Palm frame of a prosthetic hand; 500 a year. Datum: centre of the wrist ring's top; x to the back, y to the thumb, z up; mm.

- Ring: recess 38.46 across, 1 deep; four M2.5 screws, radius 16.7, at 45, 165, 195, 315°.
- Knuckles (x, y, z, lean to thumb): 0.5, 25.5, 76.5, 7°; 2, 8.5, 77.5, 2°; 2.5, −8.5, 75, −3°; 0.5, −25.5, 71, −8°.
- Finger blocks enter from the palm: neck 8.2 wide, foot 11.2 × 2.55, sole 9.7 below the knuckle.
- Actuators seat 13 below it; from the knuckle, M2 screws at x −4.3, y ±3.9; a 5.95 nut at x −8 pulls 410 N.
- Thumb: 3 mm pin at x −11.5, y 12; its bracket fills z 10 to 24. The bracket's arm, a boss of radius 4.6 at 14 from the pin, swings 68°, from 5° to −63° off x, and stops against the frame at both ends. Under it a 1 mm detent plate lies at z 8.9, with a 2 mm pin at x −4.5, y 8.1.
- Leads: the wrist's comes up through a slot in the ring, x −4.5 to 13.5, y −3.3 to 1.5; the thumb's is clamped by an M1.6 screw at x 6, y 23.5, z 26.
- Circuit board: x 11, M2 screws at (y, z) 0, 70.5 and 9.3, 6.6.
- Back cover: M2 screws from the palm at −16.7, 70.5; 16.7, 73; −9.5, 13.5.

Four finger drives pull up to 410 N each between knuckle and actuator, so one stiff piece should close that loop. At 500 a year I mill it from 7075 and pay for no casting tool.

Under each finger block a 2.5 mm floor separates block and actuator. A 6.4 mm hole passes the nut, and two countersunk holes take the actuator's screws. At the index and little finger the floor ends at x −7.3, so there the nut's hole is a half-round notch, open to the palm. The T-slots face the palm, so a plain end mill cuts their profile. Their lips overlap the foot by about 1.4 mm a side and hold the finger against an upward pull.

The thumb's pin is held in the base and in a lug at z 24.1 to 28, above and below the bracket. 

The back is a flat deck at x 11, sunk by 0.5 mm under the board to keep its copper off the metal. The flange is 38.4 mm across and centres in the ring.

The part in CadQuery (millimetres):

```python
"""Chassis."""

import math
import cadquery as cq

RING_RECESS = 1
CABLE_SLOT = (-4.5, 13.5, -3.3, 1.5)  # x0, x1, y0, y1: the wrist's lead passes ring and chassis with its plug on
RING_SCREW_R, RING_SCREW_ANGLES = 16.7, (45, 165, 195, 315)
SEAM = 0.15
RIM = [(-35.5, 68), (-33.5, 75, 7), (-26, 77.3, 20), (-19, 78.2, 20), (-11, 81.2, 20), (-3, 81.4, 20), (7, 84.2, 20), (16, 82.2, 20), (25, 82.8, 20), (33.5, 80.5, 7), (35.5, 73.5)]
RIM_T, RIM_CROWN, RIM_ROUND = 2.2, 15.3, 1.2
SHELL_EDGE = [(3, 90), (3, 55.5, 2), (9.3, 48.5, 14), (7.6, 8.6, 5), (25, 10.6)]  # x, z
SHELL_SCREWS = [(-16.7, 70.5), (16.7, 73), (-9.5, 13.5)]  # y, z
FLANGE_D, FLANGE_TOP = 38.4, 4
RAIL_OUT = [(FLANGE_D / 2, -RING_RECESS), (FLANGE_D / 2, 6, 6), (24.2, 18, 30), (27.9, 26, 30), (30.6, 38, 30), (31.6, 45, 2.5), (31.6, 48.7, 2.05), (34.3, 48.7, 0), (35.5, 64, 40)]
RAIL_IN = [(16.6, FLANGE_TOP, 2.6), (21.6, 18, 30), (25.6, 26, 30), (28.1, 38, 30), (29.2, 47, 10), (31.1, 53, 4)]
RAIL_X, RAIL_TOP = (-4.5, 6), 52
PLATE_X, PLATE_EDGE = (-14.2, -12.4), [(11, FLANGE_TOP), (15.5, 24, 30)]
DECK_X, DECK_HALF, SHOULDER_X, FLANK_HALF = 11, 24, 8.2, 32
BOARD_GAP, RELIEF, STANDOFF_D = 0.5, (13.8, 77.5), 5  # half width and top of the recess that keeps the board's copper off the deck
WALL_X, WALL_TOP, LEDGE_X, LEDGE_HALF = -2.5, 75.5, -7.3, 9.6
SIDE_TOPS = {-1: 68.6, 1: 74.1}  # the side walls end under the knuckle pins
SHELL_POST, THUMB_POST, SWING_LEDGE_TOP = (-14.2, 16.5), (3.3, 8.9), 15.5  # y0 and top of each; their other walls stop the thumb's swing
BAY_Y, LUG_Z, LUG_W, LUG_X = 0, (24.1, 28), 7, -4.5
FINGERS = {"index": ((0.5, 25.5, 76.5), 7, 30, "Index", 11), "middle": ((2, 8.5, 77.5), 2, 34, "Long", 18),
           "ring": ((2.5, -8.5, 75), -3, 30, "Long", 18), "little": ((0.5, -25.5, 71), -8, 26, "Short", 17)}
TONGUE_W = 8.2
PIN_D = 2
PRESS = 0.02
BLOCK_X = (-4.2, 6.8)
FLOOR_Z = -10.5
SOLE_Z = -9.7
FOOT_T = 2.55
POCKET_W = 12.6
TEE_W = 13.8
LIP_X = -1.9
LIP_Z = -5.2
SCREW_X = -8
HOUSING_Z = (-43.5, -13)
MOUNT = (-4.3, 3.9)
NUT_WAY = 6.4
SWING_AT = (-11.5, 12, 20)
OPPOSED = 5
SWING = 68
PIVOT_D = 3
DETENT_R = 14
DETENT_ANGLE = 10
DETENT_BOSS_R = 4.6
PLATE_PIN_R = 8
CLAMP = (9, 3.2, 2)
CLAMP_END = 1.9
CLAMP_SCREW_L = 5
CHASSIS_CLAMP = (23.5, 26)
BOARD_SCREWS = [(0, 70.5), (9.3, 6.6)]


def polar(r, angle, about=(0, 0)):
    return about[0] + r * math.cos(math.radians(angle)), about[1] + r * math.sin(math.radians(angle))


def turned(point, angle):
    return polar(math.hypot(*point), math.degrees(math.atan2(point[1], point[0])) + angle)


def mirrored(points):
    return [(-p[0], *p[1:]) for p in reversed(points)]


def at_x(x):
    return cq.Workplane("YZ", origin=(x, 0, 0))


def at_y(y):
    return cq.Workplane("XZ", origin=(0, y, 0))


def at_z(z):
    return cq.Workplane("XY", origin=(0, 0, z))


def outline(plane, *corners):
    """A closed wire through corners (u, v) or (u, v, radius)."""
    points, bends = [cq.Vector(*c[:2]) for c in corners], []
    for k, (corner, p) in enumerate(zip(corners, points)):
        back, on = (points[k - 1] - p).normalized(), (points[(k + 1) % len(points)] - p).normalized()
        r, half = corner[2] if len(corner) > 2 else 0, back.getAngle(on) / 2
        if r and half < 1.57:
            bends.append((p + back * (r / math.tan(half)), p + (back + on).normalized() * (r / math.sin(half) - r), p + on * (r / math.tan(half))))
        else:
            bends.append((p,))
    end = bends[-1][-1]
    wire = plane.moveTo(end.x, end.y)
    for bend in bends:
        if (bend[0] - end).Length > 1e-5:
            wire = wire.lineTo(bend[0].x, bend[0].y)
        if len(bend) > 1:
            wire = wire.threePointArc(bend[1], bend[2])
        end = bend[-1]
    return wire.wire()


def span(plane, u0, u1, v0, v1, r=0):
    return outline(plane, (u0, v0, r), (u1, v0, r), (u1, v1, r), (u0, v1, r))


def round_point(row, angle):
    """A point on the full, rounded section (z, x0, x1, half width, fullness at +x, at -x)."""
    _, x0, x1, half, *full = row
    c, s = polar(1, angle)
    n = full[0] if c > 0 else full[-1]
    k = (abs(c) ** n + abs(s) ** n) ** (-1 / n)
    return (x0 + x1) / 2 + (x1 - x0) / 2 * c * k, half * s * k


def section(row, seam=191.25, count=32):
    points = [round_point(row, seam + 360 * k / count) for k in range(count)]
    return at_z(row[0]).spline(points, periodic=True, parameters=list(range(count + 1)), makeWire=True)


def bored(at, along, d, depth, tap=0, tap_depth=0, ream=0, countersink=0, flat=False):
    """What a hole takes away: mouth, thread or reamed size, drill and its point."""
    r, wide = d / 2, (tap or ream or d) / 2
    mouth = max(countersink / 2, wide)
    full = tap_depth or depth
    steps = [(0, 0), (mouth, 0), (wide, mouth - wide), (wide, full), (r, full), (r, depth), (0, depth + (0 if flat else 0.6 * r))]
    steps = [p for k, p in enumerate(steps) if p not in steps[:k]]
    tool = cq.Workplane("XZ").polyline(steps).close().revolve(360, (0, 0, 0), (0, 1, 0))
    return tool.val().moved(cq.Location(cq.Plane(at, normal=along)))


def in_front(name, *points):
    """Points (y, z) of a finger's frame, as they lie in the chassis."""
    (_, y, z), fan, *_ = FINGERS[name]
    return [(y + turned(p[:2], -fan)[0], z + turned(p[:2], -fan)[1], *p[2:]) for p in points]


def under_knuckles(z, half, r):
    """A line that runs under all four knuckles at that height, from the little finger to the index."""
    return [p for name in reversed(FINGERS) for p in in_front(name, (-half, z, r), (half, z, r))]


DETENT_ANGLES = (DETENT_ANGLE - OPPOSED, DETENT_ANGLE - OPPOSED - SWING)  # of the bracket's arm in the chassis, opposed and lateral
SWING_STOPS = [polar(DETENT_R, a, SWING_AT)[1] + side * DETENT_BOSS_R for a, side in zip(DETENT_ANGLES, (1, -1))]  # y of the walls that it meets
PLATE_PIN = polar(PLATE_PIN_R, sum(DETENT_ANGLES) / 2)


def chassis_holes():
    up, palmward = (0, 0, 1), (-1, 0, 0)
    holes = [bored((*polar(RING_SCREW_R, a), -RING_RECESS), up, 2.05, 7, tap=2.5, tap_depth=6) for a in RING_SCREW_ANGLES]
    holes += [bored((*SWING_AT[:2], -RING_RECESS), up, 2.8, 30.5, ream=PIVOT_D - PRESS, countersink=3.4)]
    holes += [bored((SWING_AT[0] + PLATE_PIN[0], SWING_AT[1] + PLATE_PIN[1], -RING_RECESS), up, 1.8, 11.5, ream=PIN_D - PRESS, countersink=2.4)]
    for name, (at, fan, *_) in FINGERS.items():
        down = (0, *turned((0, -1), -fan))
        for y, z in in_front(name, (-MOUNT[1], FLOOR_Z), (MOUNT[1], FLOOR_Z)):
            holes.append(bored((at[0] + MOUNT[0], y, z), down, 2.2, 3, countersink=4.6))
        holes.append(bored((at[0] + SCREW_X, *in_front(name, (0, FLOOR_Z))[0]), down, NUT_WAY, 2.6))
    holes += [bored((DECK_X, y, z), palmward, 1.6, 6.5, tap=2, tap_depth=5) for y, z in BOARD_SCREWS]
    holes += [bored((DECK_X, y, z), palmward, 2.2, DECK_X - WALL_X + 0.5) for y, z in SHELL_SCREWS]
    holes += [bored((RAIL_X[1], *CHASSIS_CLAMP), palmward, 1.25, CLAMP_SCREW_L + 0.5, tap=1.6, tap_depth=CLAMP_SCREW_L - 0.5)]
    holes += [bored((PLATE_X[0], *SHELL_SCREWS[2]), (1, 0, 0), 4.2, WALL_X - PLATE_X[0], flat=True)]
    return holes


def chassis_blank():
    """The chassis's outline, with the rim, which follows the shell and is rounded to a bead."""
    blank = outline(at_x(0), *RAIL_OUT, *reversed(RIM), *mirrored(RAIL_OUT)).extrude(FLANGE_D / 2, both=True)
    crown = section((60, 2 - RIM_CROWN, RIM_CROWN, 35.7, 3.1)).extrude(40)
    blank = blank.cut(span(at_z(60), 1, 40, -40, 40).extrude(40).cut(crown))
    return (
        blank.edges()
        .filter(lambda e: e.Center().z > RIM[0][1] and min(e.startPoint().x, e.endPoint().x) > 1)
        .fillet(RIM_ROUND)
    )


seat = under_knuckles(HOUSING_Z[1], 6.8, 2.6)
ends = [(side * RAIL_IN[-1][0], p[1] - math.tan(math.radians(FINGERS[name][1])) * (side * RAIL_IN[-1][0] - p[0]), 2.05)
        for side, p, name in ((-1, seat[0], "little"), (1, seat[-1], "index"))]
seat = [ends[0], *seat[1:-1], ends[1]]
under_rim = [(y, z - RIM_T, *r) for y, z, *r in RIM]
under_rim = [(-40, under_rim[0][1]), *under_rim, (40, under_rim[-1][1])]


def below_rim(x):
    return outline(at_x(x), (-40, FLANGE_TOP), (40, FLANGE_TOP), *reversed(under_rim)).extrude(FLANGE_D)


chassis = chassis_blank()

# from the back: the deck under the board and the shell, and the room for the actuators
chassis = chassis.cut(below_rim(DECK_X))
chassis = chassis.cut(
    span(at_x(DECK_X - BOARD_GAP), -RELIEF[0], RELIEF[0], RAIL_TOP, RELIEF[1], 2.1)
    .moveTo(*BOARD_SCREWS[0])
    .circle(STANDOFF_D / 2)
    .extrude(BOARD_GAP)
)
for side, (_, z, _) in ((-1, under_rim[3]), (1, under_rim[-4])):
    shoulder = outline(at_x(SHOULDER_X), (side * DECK_HALF, FLANGE_TOP), (side * DECK_HALF, z - 0.7, 2.6), (side * 40, z - 0.7), (side * 40, FLANGE_TOP))
    chassis = chassis.cut(shoulder.extrude(FLANGE_D).intersect(below_rim(SHOULDER_X)))
for side in (-1, 1):
    chassis = chassis.cut(span(at_x(RAIL_X[1]), side * 14, side * 40, FLANGE_TOP, RAIL_TOP, 2.1).extrude(FLANGE_D))

(a0, a_top), (b0, b_top), (b1, a1) = SHELL_POST, THUMB_POST, SWING_STOPS
posts = [(-PLATE_EDGE[0][0], FLANGE_TOP, 2.1), (a0, a_top), (a1, a_top), (a1, FLANGE_TOP, 4.1), (b0, FLANGE_TOP, 4.1), (b0, b_top),
         (b1, b_top, 2.1), (b1, SWING_LEDGE_TOP), (RAIL_IN[1][0] - 1, SWING_LEDGE_TOP, 2.1)]
(y0, z0, _), (y1, z1, _), (y, z) = *RAIL_IN[1:3], CHASSIS_CLAMP
tip, low, high = y + CLAMP_END - CLAMP[0], z - CLAMP[1] / 2, z + CLAMP[1] / 2
lug = [(y0 + (y1 - y0) * (low - z0) / (z1 - z0), low, 2.1), (tip, low), (tip, high), (y1, high, 2.1)]  # for the clamp of the thumb's lead
room = [(-RAIL_IN[0][0], FLANGE_TOP, 2.1), *posts, RAIL_IN[1], *lug, *RAIL_IN[3:], *reversed(seat), *mirrored(RAIL_IN[1:])]
chassis = chassis.cut(outline(at_x(PLATE_X[1]), *room).extrude(FLANGE_D))

# from the palm: the plate and its windows, the ledge, and the thumb's bay
chassis = chassis.cut(
    outline(at_x(PLATE_X[0]), (-40, FLANGE_TOP), *posts[4:6], (40, b_top), (40, 100), (-40, 100)).extrude(-FLANGE_D)
)
edge = [(*PLATE_EDGE[0], 2.1), PLATE_EDGE[1]]
edge_y = edge[-1][0]
ledge = [(40, FLANGE_TOP), *edge, (edge_y, 100), (40, 100)]
for x, window in (
    (LEDGE_X, ledge),
    (LEDGE_X, mirrored(ledge)),
    (RAIL_X[0], [(-40, FLANGE_TOP), (-edge[0][0], FLANGE_TOP, 2.1), *mirrored(edge[1:]), (-edge_y, 54), (-29, 54, 2.6), (-29, 100), (-40, 100)]),
    (RAIL_X[0], [(40, FLANGE_TOP), *edge, (edge_y, 59), (29, 59, 2.6), (29, 100), (40, 100)]),
):
    thumb_post = span(at_x(x), 0, 40, 0, b_top).extrude(-FLANGE_D)
    chassis = chassis.cut(outline(at_x(x), *window).extrude(-FLANGE_D).cut(thumb_post))
for name in FINGERS:
    y0, y1 = -20 if name == "little" else -LEDGE_HALF, 20 if name == "index" else LEDGE_HALF
    corners = in_front(name, (y0, FLOOR_Z, 2.55), (y1, FLOOR_Z, 2.55), (y1, 20), (y0, 20))
    chassis = chassis.cut(outline(at_x(WALL_X), *corners).extrude(-FLANGE_D))
chassis = chassis.cut(span(at_x(RAIL_X[0]), BAY_Y, 25, b_top, LUG_Z[0], 2.1).extrude(-FLANGE_D))
# the upper lug of the swing pin
chassis = chassis.union(
    span(at_x(PLATE_X[0]), SWING_AT[1] - LUG_W / 2, SWING_AT[1] + LUG_W / 2, *LUG_Z).extrude(LUG_X - PLATE_X[0])
)

# a pocket and a T-slot for each finger, open to the palm
chassis = chassis.cut(span(at_x(BLOCK_X[1]), -FLANK_HALF + 2, FLANK_HALF - 2, WALL_TOP, 100).extrude(-FLANGE_D))
neck = TONGUE_W / 2 + 0.05
half = [(TEE_W / 2, SOLE_Z, 1.28), (TEE_W / 2, SOLE_Z + FOOT_T + 0.05, 1.28), (neck, SOLE_Z + FOOT_T + 0.05), (neck, LIP_Z), (POCKET_W / 2, LIP_Z, 1.3), (POCKET_W / 2, 20)]
for name, ((x, _, _), *_) in FINGERS.items():
    for start, corners in (
        (x + LIP_X, [(-POCKET_W / 2, FLOOR_Z, 2.55), (POCKET_W / 2, FLOOR_Z, 2.55), (POCKET_W / 2, 20), (-POCKET_W / 2, 20)]),
        (x + BLOCK_X[1], [*half, *mirrored(half)]),
        (x + BLOCK_X[1], [(-neck, FLOOR_Z, 2.55), (neck, FLOOR_Z, 2.55), (neck, 0), (-neck, 0)]),
    ):
        chassis = chassis.cut(outline(at_x(start), *in_front(name, *corners)).extrude(-FLANGE_D))

# from the sides: room for the shell's flanks, and the slope up to the rim
edge = [(x - SEAM, z - SEAM, *r) for x, z, *r in SHELL_EDGE]
for side, top in SIDE_TOPS.items():
    flank = [(edge[0][0], top - 1.4, 1.1), edge[1], edge[2][:2], (FLANGE_D, edge[2][1]), (FLANGE_D, top + 4.2), (10, top + 4.2, 3)]
    chassis = chassis.cut(outline(at_y(side * FLANK_HALF), *flank).extrude(-side * 5))
    slope = [(-10, top), (1, top, 4), (BLOCK_X[1] + 0.5, top + 5), (BLOCK_X[1] + 0.5, 100), (-10, 100)]
    chassis = chassis.cut(outline(at_y(side * (FLANK_HALF - 2.5)), *slope).extrude(-side * 8))

# from below: the flange is round
chassis = chassis.cut(
    at_z(-RING_RECESS).rect(60, 60).circle(FLANGE_D / 2 - 0.01).extrude(RING_RECESS + FLANGE_TOP + 1)
)
post_h = b_top - FLANGE_TOP + 0.5
chassis = chassis.cut(
    span(at_z(FLANGE_TOP), -30, RAIL_X[0], 0, 30)
    .extrude(post_h)
    .cut(at_z(FLANGE_TOP).circle(FLANGE_D / 2 - 0.01).extrude(post_h))
)
chassis = chassis.cut(span(at_z(-RING_RECESS), *CABLE_SLOT, 2.1).extrude(b_top))

chassis = chassis.cut(cq.Workplane().newObject(chassis_holes()))
run_outs = []  # the countersinks run out in the pocket's corners
for name, (at, fan, *_) in FINGERS.items():
    for y, z in in_front(name, (-MOUNT[1], FLOOR_Z), (MOUNT[1], FLOOR_Z)):
        mouth = cq.Plane((at[0] + MOUNT[0], y, z), (1, 0, 0), (0, *turned((0, 1), -fan)))
        run_outs.append(cq.Solid.makeCone(2.3, 3.3, 1).moved(cq.Location(mouth)))
chassis = chassis.cut(cq.Workplane().newObject(run_outs))

result = chassis
```
